The side of a workbench on wheels is closed by a removable panel, which also carries the inlet for a grease hose.

Datum: the centre of the bay, seen from outside; x to the right, y up.
- Bay: 490 x 375 mm, with square frame bars at both sides and above, and the steel base's deck below. The panel lies flush in it.
- Behind the corners are M5 threads at x ±228, y ±170.5.
- A steel inlet block, 50 x 38 x 26 mm and about 0.3 kg, sits outside at (-136, -165). Two M5 bolts hold it at (-119, -154) and (-119, -176).
- From the block's back a hose fitting passes inward at (-132, -165). It is 21.9 mm across its corners.
- The outer hose, 12.7 mm thick, leaves to the left, level, its axis 14 mm in front of the panel. It may be tugged with 100 N.
- The panel is taken off by hand for service.
- Ten a year.

A tug on the hose runs along the panel, not out of it, so the sheet takes it in its own plane. Only 100 N x 14 mm = 1.4 N·m tries to tip the block. For that, 1.5 mm of DC01 will do, and the panel weighs just over 2 kg in the hand.

It is a flat laser blank of 489 x 374 mm, which leaves 0.5 mm all round in the bay. Four 5.5 mm holes match the corner threads.

The block and its three holes sit 10 mm higher than the brief has them, which puts the block at (-136, -155). With the block at y -165, the lower left screw couldn't be undone with the hose in place. The hose would reach down to y -171.4, past the screw's centre at -170.5, and leave less than 8 mm in front of the sheet, too little for the key or for the screw to come out. At y -155 the hose passes 4.4 mm above the 9.5 mm screw head. The designer of the grease line is asked to lead both hoses to the block 10 mm higher.

A 24 mm hole lets the inner hose fitting through, with 1 mm to spare at its corners. Between this hole and each bolt hole of the block only 2.3 mm of sheet is left. The block clamps over that strip, but it is the spot I would look at after a hard pull.

The outer edges are broken by 0.3 mm on both faces, then the panel is powder coated.

CAD program (build123d, mm):

```python
"""Near panel."""

from typing import NamedTuple
from build123d import *

Z = Vector(0, 0, 1)
STANDING = (Align.CENTER, Align.CENTER, Align.MIN)
CLEARANCE = {4: 4.5, 5: 5.5, 6: 6.6, 8: 9, 10: 11}  # ISO 273 medium
COUNTERBORE = {4: (8, 4.5), 5: (10, 5.5), 6: (11, 6.5), 8: (15, 9)}  # DIN 974
SHEET_BREAK = 0.3


class Bore(NamedTuple):
    """A hole that enters at a point. A tapped one has its major diameter over the length of its thread."""
    at: Vector
    along: Vector
    d: float
    depth: float
    kind: str = "plain"
    thread: float = 0
    pitch: float = 0
    seat: tuple = (0, 0)
    sink: float = 0


def plain(d, depth, spots, along=-Z, kind="plain"):
    return [Bore(Vector(p), along, d, depth, kind) for p in spots]


def clear(m, depth, spots, along=-Z, sunk=False, sink=0):
    return [Bore(Vector(p), along, CLEARANCE[m], depth, seat=COUNTERBORE[m] if sunk else (0, 0), sink=sink) for p in spots]


def grid(xs, ys, zs):
    """Every point that the given coordinates make."""
    xs, ys, zs = (v if isinstance(v, (tuple, list, range)) else (v,) for v in (xs, ys, zs))
    return [(x, y, z) for x in xs for y in ys for z in zs]


def pair(middle, pitch):
    return (middle - pitch / 2, middle + pitch / 2)


def facing(at, z_dir, x_dir=None):
    return Location(Plane(origin=at, x_dir=x_dir, z_dir=z_dir))


BASE = 1000
BASE_TOP = 265
BAR = 60
HALF = 30
MAST_X = 420
MAST_FRONT = MAST_X + HALF
BENCH_TOP, TOP_T = 712, 12
BENCH_BAR_Z = BENCH_TOP - TOP_T - HALF
BENCH_L = BASE - MAST_FRONT
LEG_L = BENCH_BAR_Z - HALF - BASE_TOP
PANEL_T, PANEL_GAP, PANEL_SCREW = 1.5, 0.5, 17
SIDE_BAY = BENCH_L - BAR
GREASE_BLOCK, GREASE_BLOCK_AT, GREASE_PORT_X = (50, 38, 26), (-136, -155), 4  # high enough for the hose to clear the corner screw
GREASE_BLOCK_SCREWS = clear(5, GREASE_BLOCK[2], [(17, 11, GREASE_BLOCK[2]), (17, -11, GREASE_BLOCK[2])], sunk=True)


def panel_screws(bay):
    return clear(5, PANEL_T, grid(pair(0, bay - 2 * PANEL_SCREW), pair(0, LEG_L - 2 * PANEL_SCREW), PANEL_T))


def boss(at, along, d, length, mode=Mode.ADD):
    with Locations(facing(at, along)):
        Cylinder(d / 2, length, align=STANDING, mode=mode)


def outline(corners, radius=0):
    """A polygon; a corner may give its own radius as a third number."""
    turn = sum(a[0] * b[1] - a[1] * b[0] for a, b in zip(corners, [*corners[1:], corners[0]]))
    with BuildSketch() as shape:
        Polygon(*[c[:2] for c in (corners if turn > 0 else corners[::-1])], align=None)
        for corner in corners:
            if r := corner[2] if len(corner) > 2 else radius:
                fillet(shape.vertices().sort_by_distance((*corner[:2], 0))[0], r)
    return shape.sketch


def oblong(width, height, radius=0, at=(0, 0)):
    (x0, x1), (y0, y1) = pair(at[0], width), pair(at[1], height)
    return outline([(x0, y0), (x1, y0), (x1, y1), (x0, y1)], radius)


def drill(holes):
    for h in holes:
        if h.kind == "tapped":
            boss(h.at, h.along, h.d, h.thread, Mode.SUBTRACT)
        if h.depth > h.thread:
            boss(h.at, h.along, round(h.d - h.pitch, 1), h.depth, Mode.SUBTRACT)
        if h.seat[0]:
            boss(h.at, h.along, *h.seat, Mode.SUBTRACT)
        if h.sink:
            with Locations(facing(h.at, h.along)):
                Cone(h.sink / 2, h.d / 2, (h.sink - h.d) / 2, align=STANDING, mode=Mode.SUBTRACT)


def rims(piece, side, level=None):
    """The outlines of the faces that look to one side: the outermost, or those at a level."""
    faces = piece.faces().filter_by(GeomType.PLANE).filter_by(lambda face: face.normal_at().dot(side) > 0.999)
    level = max(face.center().dot(side) for face in faces) if level is None else level
    return [face.outer_wire() for face in faces if abs(face.center().dot(side) - level) < 0.01]


def break_edges(piece, size, sides=(Z, -Z)):
    """Chamfers the rims on these sides; a size of 0 leaves them as the laser cuts them."""
    if size:
        chamfer([edge for side in sides for rim in rims(piece, side) for edge in rim.edges()], size)


def bench_panel(bay, edge, holes=()):
    with BuildPart() as panel:
        extrude(oblong(bay - 2 * PANEL_GAP, LEG_L - 2 * PANEL_GAP, 2), PANEL_T)
        break_edges(panel, edge)
        drill([*panel_screws(bay), *holes])
    return panel.part


edge = SHEET_BREAK

x, y = GREASE_BLOCK_AT

result = bench_panel(SIDE_BAY, edge, plain(24, PANEL_T, [(x + GREASE_PORT_X, y, PANEL_T)]) + clear(5, PANEL_T, [(x + h.at.X, y + h.at.Y, PANEL_T) for h in GREASE_BLOCK_SCREWS]))
```
